We need a wheel that turns a small roller chain back on itself in the handle return of a rower. The chain is 04C: plates 5.6 mm high, 7.6 mm over the pins. It wraps half a turn, and its two runs are 32 mm apart, centre to centre.

The wheel spins on a fixed 10 mm steel pin. On one of these pins two wheels sit side by side with their centres 11.2 mm apart, and they turn at different speeds, so they mustn't rub.

Chain tension on this side is only the return pull, up to 37.5 N, which puts 75 N on the pin. The chain moves at up to about 2 m/s, on every stroke for years. Friction counts, because it is felt at the handle. Dust gets in; oil may not be needed. Three per machine: 12,000 a year.

Friction decides the inside. A dry bore would drag, so the wheel carries two sealed 6800 ball bearings, 10 x 19 x 5 mm, each under 40 N. The wheel itself is moulded in acetal, which runs quietly against the chain.

The groove's floor has a radius of 13 mm, which puts the chain's centre at about 16 mm and its runs 32 mm apart. It is 8 mm wide for pins of 7.6 mm, between flanges of 36 mm diameter. Two slides in the mould form it.

The bearings press in from both sides against a 1 mm rib that touches only their outer rings. Together they measure 11 mm, while the rim is 10.6 mm wide, so the rims stay apart. Neighbours have 0.2 mm between their bearings, but nothing in the wheels holds that gap; without a stop they could drift together, and the steel outer rings would rub. So a steel shim ring goes on the pin between the two wheels, 10.1 mm inside, 12.5 mm outside and 0.2 mm thick. Only the inner rings, which stand still, can touch it, and the end play of the two bearings, under 0.1 mm together, can't close the gap. The shim is a separate piece; the model below is of the wheel alone. The sides are dished by 0.6 mm to keep the gate's stub below the bearings' faces. The seats are 18.9 mm as moulded; their grip will vary with shrinkage and needs checking.

The part in CadQuery (millimetres):

```python
"""Chain idler."""

import cadquery as cq

IDLER_R = 13
IDLER_W = 11  # over both bearings; on a shared pin, a 0.2 shim between inner rings parts the wheels
IDLER_DISH = 0.6
IDLER_SEAT, IDLER_RIB = 18.9, 1  # for two 6800 bearings, pressed in against a rib
END_CHAMFER = 0.5

half, seat, side = IDLER_W / 2, IDLER_SEAT / 2, IDLER_W / 2 - IDLER_DISH

result = (
    cq.Workplane("XZ")
    .polyline([
        (8.5, 0), (IDLER_R, 0), (IDLER_R, 4), (18, 4.2), (18, half - 0.2), (11, side),
        (seat + END_CHAMFER, side), (seat, side - END_CHAMFER), (seat, IDLER_RIB / 2), (8.5, IDLER_RIB / 2),
    ])
    .close()
    .revolve(360, (0, 0, 0), (0, 1, 0))
    .mirror("XY", union=True)
)
```
